One hand-pulled rod shifts both gearboxes of a pipe crawler, left and right, together. This part links the rod to the two sliding gear pairs. Distances run rearward from the gear chamber's front wall, and upward from the gear shafts.

- Gear shafts: parallel, 31 mm apart, rod midway between them and 21 mm up, with an M6 thread on its end.
- Each gear pair has a groove 3 wide round a hub of 16 mm, from 7.5 to 10.5 in low gear. The pair is pressed together at assembly. Its gears are 29.4 across in front of the groove and 22.4 behind it.
- Travel: 16 mm to the rear, ended by this part against the chamber's walls at 0 and 34.
- Room: roof at 15.5, with a slot 15 wide up to 27.3 in the middle.
- Input shafts, 10 mm across, lie 21 mm below the gear shafts. Their pinions are 15.4 across, up to 7.5, and 22.4 across, from 26.5 on.
- The gears turn at up to 167 rpm, in grease. 150 a year.

Steel gear faces rub on this part while they turn, so it is of phosphor bronze, milled from both ends.

A blade 2.7 mm thick rides in both 3 mm grooves, with 0.15 mm of play on each side. It has two closed eyes of 16.2 mm for the 16 mm hubs. An open fork would go on later, but the gear pairs are pressed together anyway, so the hubs can be put through the eyes first. The closed eye then guides the blade all round, and only 1.6 mm of metal is needed below it.

A bridge in the middle, 11 mm wide, rises into the roof's slot and takes the rod in a through M6 thread. It is 18 mm long. Between walls 34 mm apart that leaves exactly the 16 mm of travel, so the bridge's ends are the stops and the blade never has to stop the rod.

CAD program (build123d, mm):

```python
"""Shift yoke. Its blade rides in the grooves of both sliding pairs; the ends of its bridge are the selector's stops.

x runs to the rear, and the gear chamber's front wall lies at x = 292.5 (BOX_FRONT); z is the height above the gear shafts.
"""

from dataclasses import dataclass
from math import radians, sin, tan
from build123d import *

SIDES = (-1, 1)  # left, right
REAR = (1, 0, 0)
PITCH = {2: 0.4, 2.5: 0.45, 3: 0.5, 4: 0.7, 5: 0.8, 6: 1, 8: 1.25}
CLEARANCE = {2: 2.4, 2.5: 2.9, 3: 3.4, 4: 4.5, 5: 5.5, 6: 6.6, 8: 9}
PIN_PRESS = 0.02
DOWEL_PLAY = 0.03
SUNK_HEAD = 2.24  # ISO 10642 head over the thread's diameter


@dataclass(frozen=True)
class Holes:
    """Like holes. at: their mouths, or the seats of their screws; way: out of the work."""
    at: list
    way: tuple
    d: float
    depth: float
    kind: str = "drill"  # drill, flat (bottom), ream or tap
    through: bool = False
    sink: float = 0  # diameter of a countersink
    recess: tuple = ()  # diameter and height of a counterbore above the seat
    fine: float = 0  # pitch, if not coarse
    above: float = 0  # how far a curved face rises over the mouth

    @property
    def pitch(self):
        return self.fine or PITCH[self.d]

    @property
    def core(self):
        """Diameter and full depth of the first drill."""
        if self.kind == "tap":
            return round((self.d - self.pitch) * 20) / 20, self.depth + (0 if self.through else 1.5 * self.pitch + 0.1)
        if self.kind == "ream":
            return round((self.d - 0.2) * 20) / 20, self.depth + (0 if self.through else 0.6)
        return self.d, self.depth

    def lifted(self, by):
        return [tuple(c + w * by for c, w in zip(p, self.way)) for p in self.at]

    def passage(self, thick, sunk=False, **more):
        """The clearance holes in a piece of that thickness which is screwed down here."""
        return Holes(self.lifted(thick), self.way, CLEARANCE[self.d], thick, through=True, sink=SUNK_HEAD * self.d * sunk, **more)

    def slip(self, thick):
        """The holes in a piece of that thickness which slips over dowels that are pressed in here."""
        return Holes(self.at, tuple(-w for w in self.way), self.d + PIN_PRESS + DOWEL_PLAY, thick, "ream", True)


def rect(u0, u1, v0, v1, radius, grow=0):
    return [(u, v, radius + grow) for u, v in ((u0 - grow, v0 - grow), (u1 + grow, v0 - grow), (u1 + grow, v1 + grow), (u0 - grow, v1 + grow))]


DRIVE_Y = 15.5  # input shafts and gear shafts, each side of the middle
BOX_WIDTH = 7
BOX_FRONT = 292.5
BOX_GAP = 0.5
SHIFT_TRAVEL = 16
FORK_GROOVE = 3
LOW_X = BOX_FRONT + BOX_GAP
CLUSTER_END = LOW_X + 2 * BOX_WIDTH + FORK_GROOVE
HIGH_X = CLUSTER_END + SHIFT_TRAVEL - BOX_WIDTH
BOX_REAR = HIGH_X + BOX_WIDTH + BOX_GAP
YOKE_END = BOX_REAR - SHIFT_TRAVEL
ROD_Z = 21
HIGH_HUB_D = 16
CHAMBER_ROOF = 15.5
YOKE_HALF, BRIDGE_HALF, YOKE_Z, YOKE_PLAY = 26, 5.5, (-9.7, CHAMBER_ROOF - 1, 26), 0.15  # foot of the blade, underside and top of the bridge
YOKE_BLADE = (LOW_X + BOX_WIDTH + YOKE_PLAY, LOW_X + BOX_WIDTH + FORK_GROOVE - YOKE_PLAY)
YOKE_SECTION = [(s * y, *rest) for s in SIDES for y, *rest in [(YOKE_HALF, YOKE_Z[0], 3), (YOKE_HALF, YOKE_Z[1], 3), (BRIDGE_HALF, YOKE_Z[1], 3.2), (BRIDGE_HALF, YOKE_Z[2], 0.5)][::-s]]
YOKE_BRIDGE = rect(-BRIDGE_HALF, BRIDGE_HALF, *YOKE_Z[1:], 0.5)
YOKE_EYES = Holes([(YOKE_BLADE[1], s * DRIVE_Y, 0) for s in SIDES], REAR, HIGH_HUB_D + 0.2, YOKE_BLADE[1] - YOKE_BLADE[0], "flat", True)
YOKE_TAP = Holes([(YOKE_END, 0, ROD_Z)], REAR, 6, YOKE_END - BOX_FRONT, "tap", True)


def outline(corners, plane=Plane.XY):
    """A face through corners (u, v), or (u, v, radius) where the corner is rounded."""
    if sum(a[0] * b[1] - b[0] * a[1] for a, b in zip(corners, [*corners[1:], corners[0]])) < 0:
        corners = corners[::-1]
    turns = []
    for before, here, after in zip([corners[-1], *corners], corners, [*corners[1:], corners[0]]):
        corner = Vector(*here[:2])
        if len(here) == 2:
            turns.append([corner])
            continue
        a, b = ((Vector(*p[:2]) - corner).normalized() for p in (before, after))
        half = radians(a.get_angle(b)) / 2
        turns.append([corner + a * (here[2] / tan(half)), corner + (a + b).normalized() * (here[2] / sin(half) - here[2]), corner + b * (here[2] / tan(half))])
    edges = []
    for turn, following in zip(turns, [*turns[1:], turns[0]]):
        if len(turn) == 3:
            edges.append(Edge.make_three_point_arc(*turn))
        if (following[0] - turn[-1]).length > 1e-6:
            edges.append(Edge.make_line(turn[-1], following[0]))
    return plane * Face(Wire(edges))


def half_section(profile):
    """A turned piece's profile (radius, z), for a revolve about Z."""
    return outline(profile, Plane.XZ)


def seats(holes):
    return [Location(Plane(p, z_dir=holes.way)) for p in holes.at]


def drill(*patterns):
    """Takes holes out of the part that is being built."""
    tools = []
    for h in patterns:
        r, (core, deep) = h.d / 2, h.core
        if h.recess:
            profile = [(0, h.recess[1]), (h.recess[0] / 2, h.recess[1]), (h.recess[0] / 2, 0)]
            profile += [(max(h.sink / 2, r), 0)]
        else:
            profile = [(0, h.above), (h.sink / 2 + h.above if h.sink else r, h.above)]
        profile += [(r, r - h.sink / 2)] * bool(h.sink) + [(r, -h.depth)]
        if deep > h.depth:
            profile += [(core / 2, -h.depth), (core / 2, -deep)]
        pointed = not h.through and h.kind in ("drill", "tap")
        tool = Solid.revolve(half_section([*profile, (0, -deep - pointed * core / 2 * tan(radians(20)))]), 360, Axis.Z)
        tools += [place * tool for place in seats(h)]
    add(tools, mode=Mode.SUBTRACT)


def cross_plane(x):
    """A plane with u along y and v up; its normal points to the rear."""
    return Plane.YZ.offset(x)


with BuildPart() as yoke:
    extrude(outline(YOKE_BRIDGE, cross_plane(BOX_FRONT)), YOKE_END - BOX_FRONT)
    extrude(outline(YOKE_SECTION, cross_plane(YOKE_BLADE[0])), YOKE_BLADE[1] - YOKE_BLADE[0])
    drill(YOKE_TAP, YOKE_EYES)

result = yoke.part
```
